A riser tube, 9.53 mm in diameter, is fixed to a valve's outlet by crushing a soft brass sleeve onto it, and this nut does the crushing. Take the outlet's end face as datum: its 9/16-24 male thread, 14.29 mm across, runs back 9.5 mm, and a flange stands 11.2 mm back. The sleeve is 11.9 mm in diameter and 6.4 mm long with coned ends; finger tight it projects 5 mm from the datum, and a spanner then turns the nut another 1 1/4 turns. The joint holds water at 8.6 bar, is in plain view, and is undone now and then. The nut itself stays outside the seal. Make 100,000 a year.

The nut stays dry, so free-cutting brass C360 will do. It is turned from 17 mm hexagon bar, whose flats serve the spanner as they come. Both ends are chamfered and the corners turned to 19.2 mm, then it is nickel plated for its place in view.

The thread is 8 mm long. Finger tight, more than four turns are engaged, and the nut stops 5.8 mm short of the flange, so the last 1 1/4 turns (1.3 mm) have ample room.

Behind the thread a plain 13.2 mm bore leads to a 45° cone, from 11.9 mm down to 9.7 mm. The cone pushes the sleeve along and closes its outer end onto the tube. A 1.1 mm lip with a 9.7 mm hole lets the tube pass with 0.17 mm to spare. Over the thread, 1.35 mm of wall remains at the flats.

CAD program (FreeCAD, mm):

```python
"""Compression nut. Z runs outward from its open face, which finger tight lies 5.4 mm behind the outlet's end face."""

import math

import FreeCAD as App
import Part
from FreeCAD import Vector

EDGE = 0.3
OUTLET_D = 14.29
OUTLET_MINOR = 13.2
TUBE_BORE = 9.7
NUT_AF, NUT_L, NUT_CORNER = 17, 11.7, 19.2
NUT_FACE_D, NUT_CHAMFER, NUT_LIP = 16.8, 0.7, 1.1
NUT_THREAD_L, NUT_DEPTH = 8, 9.5
NUT_RIM = [(NUT_FACE_D / 2, 0), (NUT_CORNER / 2, NUT_CHAMFER), (NUT_CORNER / 2, NUT_L - NUT_CHAMFER), (NUT_FACE_D / 2, NUT_L)]


def nut_bore(thread_d=OUTLET_D):
    """Thread, and the cone that drives the sleeve."""
    cone = NUT_L - NUT_LIP - NUT_DEPTH
    return [(OUTLET_D / 2 + EDGE, 0), (thread_d / 2, EDGE + (OUTLET_D - thread_d) / 2), (thread_d / 2, NUT_THREAD_L),
            (OUTLET_MINOR / 2, NUT_THREAD_L), (OUTLET_MINOR / 2, NUT_DEPTH),
            (TUBE_BORE / 2 + cone, NUT_DEPTH), (TUBE_BORE / 2, NUT_L - NUT_LIP)]


# Drawn in the YZ plane, so that the seam falls on the middle of a flat
points = [*NUT_RIM, (TUBE_BORE / 2 + EDGE, NUT_L), (TUBE_BORE / 2, NUT_L - EDGE), *nut_bore()[::-1]]
outline = Part.makePolygon([Vector(0, r, z) for r, z in points + points[:1]])
profile = Part.Face(outline).revolve(Vector(0, 0, 0), Vector(0, 0, 1), 360)

corner_r = NUT_AF / 2 / math.cos(math.pi / 6)
corners = [Vector(corner_r * math.cos(i * math.pi / 3), corner_r * math.sin(i * math.pi / 3), 0) for i in range(6)]
hexagon = Part.Face(Part.makePolygon(corners + corners[:1]))
nut = hexagon.extrude(Vector(0, 0, NUT_L)).common(profile)

result = nut
Part.show(result)
```
